Eight tubes are squeezed by the rollers of one pump rotor. This shaft carries that rotor and links it to a stepper motor.

- Datum: middle of the rotor, on its axis; x forward.
- Three discs with 8 mm bores sit at x = -40.4, 0 and 40.4. Each has one M3 set screw at mid-width. Their roller holes must line up.
- Two bearings, 8 x 16 x 5 mm, lie at x = -54 to -49 and 49 to 54. The front one sits in a blind bore with its floor at x = 55.
- The motor's coupling grips from behind: 8 mm bore, 12.5 mm deep, front end at x = -116, M3 set screw at x = -121.
- Load: 116 N across the shaft. The middle disc brings 58 N, each outer disc 29 N. The motor gives up to 0.5 N m.
- The shaft is pushed in from the rear, through discs and spacers already in place.
- A burst tube may wet it.
- 300 a year.

Because the shaft is pushed through the discs and spacers, it has one diameter from end to end and no shoulders. That makes it a length of ground 8 mm bar, sawn to 182 mm. The ground surface already suits the bearings, so only four flats remain to be milled.

The highest bending is at the middle disc: 58 N x 51.5 mm - 29 N x 40.4 mm = 1.8 N m. With the flat cut there, that gives about 39 MPa, which stainless steel stands even as the shaft turns.

Each flat is 5 mm long and 0.5 mm deep and takes one M3 set screw. All four lie in line, milled in one holding, so tightening the screws also turns the three discs to the same angle and their roller holes agree. The marks that the screws leave stay below the round surface, and the discs still slide off.

The shaft ends level with the front bearing, 1 mm from the bore's floor. At the rear it enters the coupling by 12 mm.

The model, in OpenSCAD:

```openscad
// Rotor shaft.

$fn = 96;

BULKHEAD_X = 70;
PUMP_X = 216;
PUMP_BACK = BULKHEAD_X - PUMP_X;
BAY = 49;
COUPLING_X = PUMP_BACK + 5;
COUPLING_L = 25;
SHAFT_D = 8;
SHAFT_X = [PUMP_BACK + 18, BAY + 5];
FLAT = 0.5;
DISC_PITCH = 40.4;
FLAT_W = 5;
SHAFT_FLATS = [COUPLING_X + COUPLING_L - 5, -DISC_PITCH, 0, DISC_PITCH];
eps = 0.01;

difference() {
    translate([SHAFT_X[0], 0, 0])
        rotate([90, 0, 90])
            cylinder(d = SHAFT_D, h = SHAFT_X[1] - SHAFT_X[0]);

    // flats in line, for the set screws
    for (x = SHAFT_FLATS)
        translate([x - FLAT_W / 2, -SHAFT_D / 2, SHAFT_D / 2 - FLAT])
            cube([FLAT_W, SHAFT_D, FLAT + eps]);
}
```
